In a drone's two-axis camera gimbal, one arm joins the roll motor to the pitch motor. Datum: the point on the pitch axis midway across the camera; x right, y forward, z up, in mm.

- Roll motor: axis along y at x 10.5, its turning face at y −33.5, looking forward.
- Pitch motor: axis along x through the datum, its foot at x 39.5, facing left.
- Both are 26 across, with three M2 threads on a 14 circle and a 4 bore for cables. The cables pass the arm behind the pitch motor and come back in through its shaft.
- Roll must stop at ±40° against a fixed post, 5 thick, 17.6 above the roll axis.
- Pitch stops on a 3 mm pin parallel to x, 7.75 forward and 13.4 below the pitch axis; the arm holds it.
- The camera swings within 26 of the pitch axis.

Camera, pitch motor and fittings weigh 0.12 kg; allow 5 g and keep twist small. Sixty a year.

Two flat faces at right angles make an L, so I cut and bend it from 5052-H32 sheet, which takes an inside radius equal to its 3 mm thickness. It is anodised.

The roll post sets the height. At 40° the post's centre is 17.6 × cos 40° = 13.5 mm above the arm's middle. Less its 2.5 mm radius, the top edge lies at 11 mm, so the strip is 22 mm high. Contact falls 11.3 mm from the roll axis, and the free end runs on to 17 mm.

Twist in the back plate decides the thickness. At 5 g, 5.9 N at 32 mm is 0.19 N m, which gives about 3 MPa and 0.07°. A 2 mm sheet would twist over three times as far.

The back plate's front face is at y −30.5, clear of the camera's swing, and its screws are countersunk. An ear holds the stop pin by a press fit. The cable holes are 5 mm, with room for rubber sleeves. Motor and pin holes are made after bending, so both axes stay true.

The model, in CadQuery:

```python
"""Gimbal link. The roll stage: an arm from the roll motor to the pitch motor, with an ear for the stop pin"""

import math
import cadquery as cq

LEAD_IN = 0.3  # at the mouth of a bore that fits
CLEAR = 0.5  # between a sintered or bent piece and what it passes
CLEAR_M2 = 2.2
CAMERA_W = 48
ROLL_X = 10.5  # the roll axis lies aside, where the pitch motor balances the camera
GM_H = 13
GM_CIRCLE = 14
GM_BORE = 4
GM_HOLES = [(GM_CIRCLE / 2 * math.sin(math.radians(a)), GM_CIRCLE / 2 * math.cos(math.radians(a))) for a in (0, 120, 240)]
CRADLE_T, LINK_T, BRACKET_H, BRACKET_R, LINK_BACK = 2, 3, 22, 3, 30.5
CRADLE_X = CAMERA_W / 2 + CLEAR + CRADLE_T
LINK_X = (ROLL_X - 17, CRADLE_X + GM_H)
LINK_WIRE_Y = -18
STOP_PIN_D = 3
STOP_PRESS = 0.03
STOP_R = 15.5
STOP_ANGLE = 300
STOP_EAR_W = 9
LINK_EARS = [(STOP_ANGLE, STOP_EAR_W)]
HEADS = {"sunk": {2: (4.48, 1.24), 3: (6.72, 1.86)}}


def polar(r, degrees):
    return (r * math.cos(math.radians(degrees)), r * math.sin(math.radians(degrees)))


def bracket_leg(length, ears):
    """A strip with a round end about the pitch axis, and ears (angle, width) for the pitch stop."""
    leg = (
        cq.Workplane("YZ")
        .circle(BRACKET_H / 2)
        .extrude(60, both=True)
        .moveTo(-length / 2, 0)
        .rect(length, BRACKET_H)
        .extrude(60, both=True)
    )
    for angle, width in ears:
        leg = leg.moveTo(*polar(STOP_R / 2, angle)).slot2D(STOP_R + width, width, angle).extrude(60, both=True)
    return leg


def bracket(span, back, t, ears):
    """An L of sheet about the pitch axis; span runs from its free end to its leg's inner face."""
    (left, right), far = span, BRACKET_H
    section = [(left, -back), (left, -back - t), (right + t, -back - t), (right + t, far), (right, far), (right, -back)]
    return (
        cq.Workplane("XY", origin=(0, 0, -far))
        .polyline(section)
        .close()
        .extrude(2 * far)
        .edges("|Z and >X and <Y")
        .fillet(2 * t)
        .edges(cq.selectors.NearestToPointSelector((right, -back, 0)))
        .fillet(t)
        .intersect(bracket_leg(back + t, ears))
        .edges("|Y")
        .edges("<X")
        .fillet(BRACKET_R)
    )


STOP_PIN_AT = polar(STOP_R, STOP_ANGLE)

right = LINK_X[1]
head = HEADS["sunk"][2][0]
pin_bore = STOP_PIN_D - STOP_PRESS
roll = cq.Plane(origin=(ROLL_X, -LINK_BACK, 0), xDir=(-1, 0, 0), normal=(0, 1, 0))  # its y is up

link = bracket(LINK_X, LINK_BACK, LINK_T, LINK_EARS)
link = (
    link.copyWorkplane(cq.Workplane(roll))
    .pushPoints(GM_HOLES)
    .cskHole(CLEAR_M2, head, 90)
    .pushPoints([(0, 0)])
    .hole(GM_BORE + 1)
)
link = (
    link.copyWorkplane(cq.Workplane("YZ", origin=(right + LINK_T, 0, 0)))
    .pushPoints(GM_HOLES)
    .hole(CLEAR_M2)
    .pushPoints([(0, 0), (LINK_WIRE_Y, 0)])
    .hole(GM_BORE + 1)
    .pushPoints([STOP_PIN_AT])
    .cskHole(pin_bore, pin_bore + 2 * LEAD_IN, 90)
)

result = link
```
